Under the clear film of an instrument's control panel, one plunger passes the start command from a finger to a small switch. It moves in a hole of 16.8 through a 3 mm panel; with the panel's face as datum, the switch's stem ends 6 below it and travels 0.3 mm, and the film's raised pillow has its inside 0.5 above it. The finger presses with up to 5 N, anywhere on the top, the plunger must not push out forwards through the film, and 2,000 are needed a year.

I mould this in ABS as a thin cap, since it only carries 5 N and needs a smooth fit in its hole. At 16.5 mm it has 0.15 mm of play all round.

The top stands 0.3 mm above the panel, which leaves 0.2 mm to the pillow, so the film does not preload the switch. Its edge is rounded by 1 mm, so it does not cut into the film.

A pin of 2 mm in the middle reaches down to the stem at 6 mm. Behind the panel a flange 1 mm thick and 18.7 across keeps the key in. It lies 0.4 mm behind the panel's back, so the key rests on its switch and not on the panel. The cap is hollow, with walls of about 1.2 and a top of 1.3 mm, to keep sink marks down. One shallow mark is still to be expected in the middle of the top, since the pin behind it is 2.2 mm thick at its root; it may show through the clear film, but does not affect the key's work.

The part in build123d (millimetres):

```python
"""Start key."""

from build123d import *

wall = 3
start_d = 16.5
key_play = 0.4
dome_h = 0.5
panel_depth = 11
switch_h = 5
key_top = dome_h - 0.2  # clear of its pillow, so that the film cannot hold a switch down
CUT = Mode.SUBTRACT


def turned(shape):
    """A solid of revolution about z through the (radius, z) points."""
    with BuildPart() as p:
        with BuildSketch(Plane.XZ):
            with BuildLine():
                Polyline((0, shape[0][1]), *shape, (0, shape[-1][1]), close=True)
            make_face()
        revolve()
    return p.part


d = start_d

r, flange = d / 2, -wall - key_play
with BuildPart() as p:
    add(turned([(r + 1.1, flange - 1), (r + 1.1, flange), (r, flange), (r - 0.05, key_top)]))
    fillet(p.edges().sort_by(Axis.Z)[-1], 1)
    add(turned([(r - 1.2, flange - 1), (r - 1.3, key_top - 1.3)]), mode=CUT)
    add(turned([(1, switch_h - panel_depth), (1.1, key_top - 1.3)]))

result = p.part
```
